Front and side cover of a tabletop robot's egg-shaped body, 136 mm across and 181 high. Datum: centre line at the shelf; front is −y. 50 a year.

- Back cover: meets it at y 26, up to z 160. It also fills two slots behind y 0: 42 wide at the neck, 72 wide below z 20.
- Frame: front face at y 20; 2.9 mm screws at x ±43, z 52 and x ±48, z 108 reach 10 mm past it.
- Arm bushes at (±63.4, 0, 140), axes rising 17° outward: body 12 × 6, flange underside 6.7 under the skin, inner end 0.5 proud.
- Arm: 19 mm boss and downward lug, 16 mm radius, ±20° wide, both 4.8 under the skin; stops 25° back and 85° forward; 50 N at the arm's tip, 104 mm from the axis, puts 400 N on the lug, 13 mm from it.
- Chest plate: T, 81 × 58, 2 thick, 0.8 proud, origin at z 146, leaning back 22°; four 7 mm hooks at x ±25.5, 5 and 17 above the origin, their catches 19.25 behind it and facing outward.
- Openings: base plate 66, neck 35 (shifts ±0.5).

The cover has to be smooth in front and carry both arms, so I make front and sides one piece, with no seam where people look. At 50 a year a mould for this shape doesn't pay; sintered PA12 forms its undercuts freely. It is built upright, so that the layers ring the egg and sand out evenly.

The wall is 2 mm. Under the chest plate the skin is sunk 1.25 mm and the wall thickened inward, so 2 mm remains. Each bush gets a 12.3 mm seat, 5.5 long, for bonding as sintered. Round it a sunken track lets the lug swing and ends in the two stops. The lug bears on roughly 20 mm² there: 400/20 = 20 MPa, under half of the 45 or so that sintered PA12 stands.

Four 8 mm bosses with 2 mm webs take the frame's screws in 2.3 mm pilots. Along the back joint a tongue 1.4 thick and 4 long slips inside the other cover with 0.2 mm of room and keeps the edges level.

CAD program (FreeCAD, mm):

```python
"""Front shell. Seamless over the front and both sides."""

import math
import FreeCAD as App
import Part
from FreeCAD import Vector

WALL = 2  # sintered shells
FIT = 0.2  # between sintered faces that slip together
LEAD_IN = 0.4
FAR = 200  # reach of cutting bodies
PILOT = {1.7: 1.3, 2: 1.6, 2.2: 1.7, 2.9: 2.3}  # thread-forming screw: its hole in nylon
EGG = [(35.6, 0.8), (39, 2.2), (44.3, 7), (50.6, 18), (58.7, 40), (65.4, 70), (68, 100), (65.9, 130), (58.8, 152), (48.9, 167), (35.2, 176), (14, 181.3)]  # radius, height
BACK_Y = 26
BACK_TOP = 160
BACK_CORNER = 14
NECK_TONGUE, BASE_TONGUE, BASE_TONGUE_TOP = 42, 72, 20  # the back shell fills the slots that the chassis enters by
LAP, LAP_T, LAP_Z = 4, 1.4, (24, 130)  # lap joint
SHELL_SCREWS = [(side * x, z) for x, z in ((43, 52), (48, 108)) for side in (1, -1)]
BOSS_D = 8
BOSS_L = 14


def plane(origin, x_dir, z_dir):
    return App.Placement(origin, App.Rotation(x_dir, z_dir.cross(x_dir), z_dir, "ZXY"))


CHEST = plane(Vector(0, -61.4, 146), Vector(1, 0, 0), Vector(0, -math.cos(math.radians(22)), math.sin(math.radians(22))))
CHEST_TOP, CHEST_SHOULDER, CHEST_FLANK, CHEST_WING = (0, 30), (30, 34.2), (36.8, 20.5), (41, 1.6)  # across, up
CHEST_NOTCH, CHEST_TAB, CHEST_BOTTOM = (25, -2.5), (22.6, -23.7), (0, -25)
CHEST_CORNER = 7
CHEST_PROUD = 0.8
CHEST_HOOK_X, CHEST_HOOK_V, CHEST_LEDGE = 25.5, (5, 17), 19
HOOK_W = 7
BASE_D = 66
FOOT_T = 1
BASE_T = 3.5
BALLAST_Z = FOOT_T + BASE_T
SPINE_Y = 20
TOWER_D = 35
TOWER_TOP = 182.4
MESH_TRAVEL = 0.5  # the neck can be shifted this far each way
SHOULDER_X, SHOULDER_Z = 63.4, 140
SHOULDER_TILT = 17  # the axis stands square to the shoulder's slope
FLIPPER_BACK, FLIPPER_FORWARD, FLIPPER_OVERRUN = 20, 80, 5
BUSH_L = 7
BUSH_FLANGE = 18
BUSH_FLANGE_T = 1
BUSH_SUNK = 6.7
BUSH_SEAT, BUSH_PROUD = 12.3, 0.5  # bonded in a seat as sintered; its end stands proud as the inner thrust face
ROOT_BOSS_D = 19
ROOT_ROOM = 0.6
STOP_LUG_R, STOP_LUG_HALF = 16, 20  # radius and half angle; it bears 50 N at the flipper's tip


def shoulder(side):
    """The shoulder's axis, z outward and x forward, on the skin; side 1 is the robot's left."""
    tilt = math.radians(SHOULDER_TILT)
    return plane(Vector(side * SHOULDER_X, 0, SHOULDER_Z), Vector(0, -1, 0), Vector(side * math.cos(tilt), 0, math.sin(tilt)))


def facing_back(y, z=0, x=0):
    return plane(Vector(x, y, z), Vector(-1, 0, 0), Vector(0, 1, 0))


def placed(shape, place):
    return shape.transformed(place.toMatrix())


def block(x=(-FAR, FAR), y=(-FAR, FAR), z=(-FAR, FAR)):
    (x0, x1), (y0, y1), (z0, z1) = sorted(x), sorted(y), sorted(z)
    return Part.makeBox(x1 - x0, y1 - y0, z1 - z0, Vector(x0, y0, z0))


def egg(inset=0):
    """The body's outer shape, or what lies so far under it."""
    spline = Part.BSplineCurve()
    spline.interpolate([Vector(0, r, z) for r, z in EGG])
    skin = spline.toShape()
    points = []
    for k in range(49):
        t = skin.getParameterByLength(skin.Length * k / 48)
        tangent = skin.tangentAt(t)
        points.append(skin.valueAt(t) + Vector(0, -tangent.z, tangent.y) * inset)
    curve = Part.BSplineCurve()
    curve.interpolate(points)
    closing = Part.makePolygon([points[-1], Vector(0, 0, points[-1].z), Vector(0, 0, points[0].z), points[0]])
    profile = Part.Face(Part.Wire([curve.toShape()] + closing.Edges))
    body = profile.revolve(Vector(0, 0, 0), Vector(0, 0, 1), 360)
    return body.rotated(Vector(0, 0, 0), Vector(0, 0, 1), 125)


def back_side():
    """All that belongs to the back shell."""
    side = block(y=(BACK_Y, FAR), z=(-FAR, BACK_TOP))
    corner = Vector(0, BACK_Y, BACK_TOP)
    side = side.makeFillet(BACK_CORNER, [e for e in side.Edges if e.CenterOfMass.isEqual(corner, 0.01)])
    neck = block((-NECK_TONGUE / 2, NECK_TONGUE / 2), (0, FAR), (BACK_TOP - BACK_CORNER, FAR))
    base = block((-BASE_TONGUE / 2, BASE_TONGUE / 2), (0, FAR), (-10, BASE_TONGUE_TOP))
    return side.multiFuse([neck, base]).removeSplitter()


def body_wall():
    wall = egg().cut(egg(WALL))
    wall = wall.cut(Part.makeCylinder(BASE_D / 2 + FIT, 2 * BALLAST_Z, Vector(0, 0, -BALLAST_Z)))
    return wall.cut(Part.makeCylinder(TOWER_D / 2 + MESH_TRAVEL + FIT, 20, Vector(0, 0, TOWER_TOP - 10)))


def distance(side, point):
    """Signed distance of a point from a side's line or circle, and the direction in which it grows."""
    if len(side) == 3:
        circle = Part.Circle(*side)
        out = point - circle.Center
        return out.Length - circle.Radius, out / out.Length
    along = side[1] - side[0]
    normal = Vector(-along.y, along.x, 0) / along.Length
    return (point - side[0]).dot(normal), normal


def rounded(sides, radius):
    """A face in XY with rounded corners; a side is a line's two points or an arc's three."""
    corners = []
    for a, b in zip(sides, sides[1:] + sides[:1]):
        corner = a[-1]
        to_a = math.copysign(radius, distance(a, b[-1])[0])
        to_b = math.copysign(radius, distance(b, a[0])[0])
        centre = Vector(corner)
        for _ in range(20):  # Newton's method, to the point that lies one radius from both sides
            (da, na), (db, nb) = distance(a, centre), distance(b, centre)
            ea, eb = to_a - da, to_b - db
            det = na.x * nb.y - na.y * nb.x
            centre = centre + Vector(ea * nb.y - eb * na.y, eb * na.x - ea * nb.x, 0) / det
        out = corner - centre
        corners.append((centre - na * to_a, centre + out * (radius / out.Length), centre - nb * to_b))
    edges = []
    for side, before, after in zip(sides, corners[-1:] + corners[:-1], corners):
        start, end = before[2], after[0]
        if len(side) == 3:
            middle = (start + end) / 2
            d, normal = distance(side, middle)
            edges.append(Part.Arc(start, middle - normal * d, end).toShape())
        else:
            edges.append(Part.LineSegment(start, end).toShape())
        edges.append(Part.Arc(*after).toShape())
    return Part.Face(Part.Wire(edges))


def chest_prism(grow):
    """The chest plate's T, carried through the wall."""
    right = lambda p: Vector(p[0], p[1], 0)
    left = lambda p: Vector(-p[0], p[1], 0)
    outline = rounded([
        (right(CHEST_TAB), right(CHEST_NOTCH)),
        (right(CHEST_NOTCH), right(CHEST_WING)),
        (right(CHEST_WING), right(CHEST_FLANK), right(CHEST_SHOULDER)),
        (right(CHEST_SHOULDER), right(CHEST_TOP), left(CHEST_SHOULDER)),
        (left(CHEST_SHOULDER), left(CHEST_FLANK), left(CHEST_WING)),
        (left(CHEST_WING), left(CHEST_NOTCH)),
        (left(CHEST_NOTCH), left(CHEST_TAB)),
        (left(CHEST_TAB), right(CHEST_BOTTOM), right(CHEST_TAB)),
    ], CHEST_CORNER)
    prism = outline.makeOffset2D(grow).extrude(Vector(0, 0, 30))
    return placed(prism.translated(Vector(0, 0, -22)), CHEST)


def sector(radius, start, end, height, z):
    slice_ = Part.makeCylinder(radius, height, Vector(0, 0, z), Vector(0, 0, 1), end - start)
    return slice_.rotated(Vector(0, 0, 0), Vector(0, 0, 1), start)


def countersunk(radius, depth, z=0):
    """A hole's cutting body, down from z, with its lead-in."""
    hole = Part.makeCylinder(radius, depth, Vector(0, 0, z - depth))
    sink = Part.makeCone(radius, radius + LEAD_IN, LEAD_IN, Vector(0, 0, z - LEAD_IN))
    return hole.fuse(sink).removeSplitter()


floor = WALL - CHEST_PROUD + 0.05
inside = chest_prism(FIT + WALL).cut(egg(floor + WALL))
parts = []
hook_v = sum(CHEST_HOOK_V) / 2
hook_half = (CHEST_HOOK_V[1] - CHEST_HOOK_V[0] + HOOK_W + 2 * WALL) / 2
for side in (1, -1):
    x = side * (CHEST_HOOK_X - 0.4)
    parts.append(placed(block((x - 3, x + 3), (hook_v - hook_half, hook_v + hook_half), (-CHEST_LEDGE, 20 - CHEST_LEDGE)), CHEST))
for side in (1, -1):
    root_l = BUSH_SUNK + WALL
    bush_l = BUSH_SUNK + BUSH_L - BUSH_FLANGE_T - BUSH_PROUD
    parts.append(placed(Part.makeCylinder(STOP_LUG_R + ROOT_ROOM + WALL, root_l, Vector(0, 0, -root_l)), shoulder(side)))
    parts.append(placed(Part.makeCylinder(BUSH_FLANGE / 2, bush_l, Vector(0, 0, -bush_l)), shoulder(side)))
for x, z in SHELL_SCREWS:
    parts.append(placed(Part.makeCylinder(BOSS_D / 2, BOSS_L, Vector(0, 0, -BOSS_L)), facing_back(SPINE_Y, z, x)))
    parts.append(block((x, 2 * x), (SPINE_Y - BOSS_L + 1, SPINE_Y - 1), (z - WALL / 2, z + WALL / 2)))
parts.append(block(y=(BACK_Y - LAP, BACK_Y + LAP), z=LAP_Z).common(egg()).cut(egg(WALL + FIT + LAP_T)))
for part in parts:
    inside = inside.fuse(part)
inside = inside.removeSplitter().common(egg(WALL / 2))

shell = body_wall().fuse(inside).removeSplitter()
shell = shell.cut(back_side().cut(egg(WALL + FIT).common(block(z=LAP_Z))))
shell = shell.cut(chest_prism(FIT).cut(egg(floor)))
for side in (1, -1):  # slots for the chest plate's hooks
    x = side * (CHEST_HOOK_X + FIT - 1.3)
    for v in CHEST_HOOK_V:
        slot = block((x - 1.3, x + 1.3), (v - HOOK_W / 2 - FIT, v + HOOK_W / 2 + FIT), (-CHEST_LEDGE - 0.5, CHEST_LEDGE + 0.5))
        shell = shell.cut(placed(slot, CHEST))
for side in (1, -1):  # bush seat and the stop lug's track, under the flipper's root
    shell = shell.cut(placed(Part.makeCylinder(ROOT_BOSS_D / 2 + ROOT_ROOM, 10, Vector(0, 0, -BUSH_SUNK)), shoulder(side)))
    shell = shell.cut(placed(countersunk(BUSH_SEAT / 2, BUSH_L, -BUSH_SUNK), shoulder(side)))
    spare = FLIPPER_OVERRUN + STOP_LUG_HALF
    start, end = sorted(side * (90 - a) for a in (-FLIPPER_BACK - spare, FLIPPER_FORWARD + spare))
    shell = shell.cut(placed(sector(STOP_LUG_R + ROOT_ROOM, start, end, 10, -BUSH_SUNK), shoulder(side)))
for x, z in SHELL_SCREWS:
    shell = shell.cut(placed(countersunk(PILOT[2.9] / 2, BOSS_L - 2), facing_back(SPINE_Y, z, x)))

result = shell.removeSplitter()
Part.show(result)
```
